One part must hold down a small air pump and the two valves beside it, inside a table unit. Take the pump's axis as height zero, with y along it from the middle of two fixing posts. The posts stand at x = ±37.5, with their tops at 7.5 and pilot holes for 2.2 mm screws. The pump is 27 mm across and wrapped in 2 mm foam from y = −12 to 6; it weighs 55 g and turns at 4,500 rpm. Each valve weighs 16 g, is 13 mm wide and centred on x = ±25, runs from y = −3 to 17, and has its top at 7.5 when the foam pad under it is squeezed as it should be. A circuit board lies at 21. The unit is used in a dry room, and 30,000 are built a year.

The loads are small. What matters is an even squeeze on the foam, so that the pump's 75 Hz shake stays out of the case. Post tops and valve tops share one height, so a flat strip with an arch in its middle can hold all three with two screws. Moulded ABS gives that shape in one piece.

The arch has an inner radius of 14.9 mm about the pump's axis. Over the pump's 13.5 mm that leaves 1.4 mm for 2 mm foam, a squeeze of 0.6 mm.

The wings are 2 mm thick and 83 mm long overall. They lie flat on the posts and over the full width of both valves. The strip is 14 mm wide, so it covers 10 mm of each valve's length.

The crown reaches 16.9 mm above the axis and stays about 4 mm clear of the board. Two 2.4 mm holes pass the screws. The long edges lean 1° for the mould.

The part in CadQuery (millimetres):

```python
"""Pump clamp. z = 0 is the underside of its wings, 7.5 above the pump's axis; SEAM (that axis) and CLAMP_Z (the wings' underside) are heights over the table."""

import cadquery as cq

DRAFT = 1
SMALL_CLEAR = 2.4
SEAM = 22
CRADLE_R = 14.9
VALVE_H = 15
CLAMP_X, CLAMP_Z, CLAMP_W, CLAMP_T = 37.5, SEAM + VALVE_H / 2, 14, 2

# The arch and wings run past the outline, which trims them to size
axis = cq.Workplane("XZ", origin=(0, 0, SEAM - CLAMP_Z))
section = (
    axis.circle(CRADLE_R + CLAMP_T)
    .extrude(CLAMP_W, both=True)
    .union(cq.Workplane("XY").box(2 * CLAMP_X + 20, 2 * CLAMP_W, CLAMP_T, centered=(True, True, False)))
    .cut(axis.circle(CRADLE_R).extrude(2 * CLAMP_W, both=True))
)

outline = (
    cq.Workplane("XY")
    .placeSketch(cq.Sketch().rect(2 * CLAMP_X + 8, CLAMP_W).vertices().fillet(3))
    .extrude(CRADLE_R, taper=DRAFT)
)

holes = (
    cq.Workplane("XY")
    .rarray(2 * CLAMP_X, 1, 2, 1)
    .circle(SMALL_CLEAR / 2)
    .extrude(CLAMP_T)
)

clamp = section.intersect(outline).cut(holes)

result = clamp
```
